- Carries one wheel axle out of a sealed gear case on a sewer crawler.
- Datum: floor of a recess in the case's cover, 64 mm across and 2 deep, with a 36 mm hole. Four countersunk M4 holes on a 50 mm circle take screws from inside.
- The axle has 20 mm journals for two 20 × 42 × 12 bearings, which start 0 and 26 mm out from the datum, with a 25 mm collar between them.
- The wheel hub's face stands 56 mm out. From 36 mm outward the rim surrounds the housing with a 92 mm bore.
- Worst wheel load: 1,500 N, 68 mm out.
- Outside: 4 m of dirty water with grit. Inside: gas at 0.2 bar.
- 48 a year.

Wheel load and sealing both depend on one common axis, so pilot, bearing seat and seal seat are turned from 6061 in one chucking. A single 42 mm bore, 38.1 mm deep, takes both bearings with 0.1 mm of float.

Beyond it a 35 mm bore holds two 20 × 35 × 6 pressure seals back to back, one for the water and one for the gas. They go in from the case side. A 2 mm lip with a 21 mm hole keeps them in and the worst of the grit off. At 54 mm long the housing stops 2 mm short of the hub.

The 64 mm outside fits the recess with 0.04 mm of play and leaves room for an O-ring groove outside the four M4 threads. The load tips the housing with 1,500 × 68 = 102 N m, which puts about 950 N on each of the two far screws. A stainless M4 holds nearly 4 kN.

The model, in build123d:

```python
"""Axle housing."""

from functools import cache
from build123d import *

PITCH = {2: 0.4, 2.5: 0.45, 3: 0.5, 4: 0.7, 5: 0.8, 6: 1, 8: 1.25}
GROOVE = {1: (1.5, 0.75), 1.5: (2.2, 1.15), 2: (2.7, 1.5), 3: (4.2, 2.3)}  # O-ring groove by cord: width, depth
SLIP = 0.04
END_FLOAT = 0.1
HOUSING_D, HOUSING_L, HOUSING_PCD, HOUSING_RING = 64, 54, 50, (57, 1.5)
AXLE_BEARING, BEARING_SPAN, AXLE_SEAL = (20, 42, 12), 26, (20, 35, 6)  # 6004; two seals back to back with grease between, one against the water, one for the gas
SHIELD_BORE, SHIELD_T = 21, 2  # the housing's lip keeps the seals in and the grit off them
DOWN = (Align.CENTER, Align.CENTER, Align.MAX)
X, Y, Z = Vector(1, 0, 0), Vector(0, 1, 0), Vector(0, 0, 1)


def at(x, y, z, axis=Z, across=None):
    """A place whose own z points along axis."""
    return Location(Plane((x, y, z), x_dir=across or (Y if abs(axis.X) > 0.9 else X), z_dir=axis))


def half_section(*points):
    """Half section of a turned piece from (diameter, z) corners; a third number chamfers that corner."""
    with BuildSketch(Plane.XZ) as half:
        Polygon(*[(p[0] / 2, p[1]) for p in points], align=None)
        for d, z, size in (p for p in points if len(p) == 3):
            chamfer(half.vertices().sort_by_distance((d / 2, z, 0))[0], size)
    return half.sketch


def bore(d, depth):
    Cylinder(d / 2, depth, align=DOWN, mode=Mode.SUBTRACT)


def tapped(d, depth, pitch=None):
    """A blind thread, drilled two pitches deeper."""
    pitch = pitch or PITCH[d]
    bore(d, depth)
    bore(d - pitch, depth + 2 * pitch)


def ring_groove(ring, plane):
    """The groove of a face O-ring, sunk into the face that plane lies on."""
    inside, cord = ring
    width, depth = GROOVE[cord]
    with BuildSketch(plane) as groove:
        Circle((inside + cord + width) / 2)
        Circle((inside + cord - width) / 2, mode=Mode.SUBTRACT)
    extrude(groove.sketch, -depth, mode=Mode.SUBTRACT)


@cache
def make_axle_housing():
    d, seat, seal, shoulder = HOUSING_D - SLIP, AXLE_BEARING[1], AXLE_SEAL[1], BEARING_SPAN + AXLE_BEARING[2] + END_FLOAT
    with BuildPart() as housing:
        revolve(half_section((seat, 0, 0.5), (d, 0, 0.4), (d, HOUSING_L, 3), (SHIELD_BORE, HOUSING_L), (SHIELD_BORE, HOUSING_L - SHIELD_T),
                             (seal, HOUSING_L - SHIELD_T), (seal, shoulder, 0.7), (seat, shoulder)), Axis.Z)
        ring_groove(HOUSING_RING, Plane(at(0, 0, 0, -Z)))
        with Locations(at(0, 0, 0, -Z)), PolarLocations(HOUSING_PCD / 2, 4, 45):
            tapped(4, 11.5)
    return housing.part


result = make_axle_housing()
```
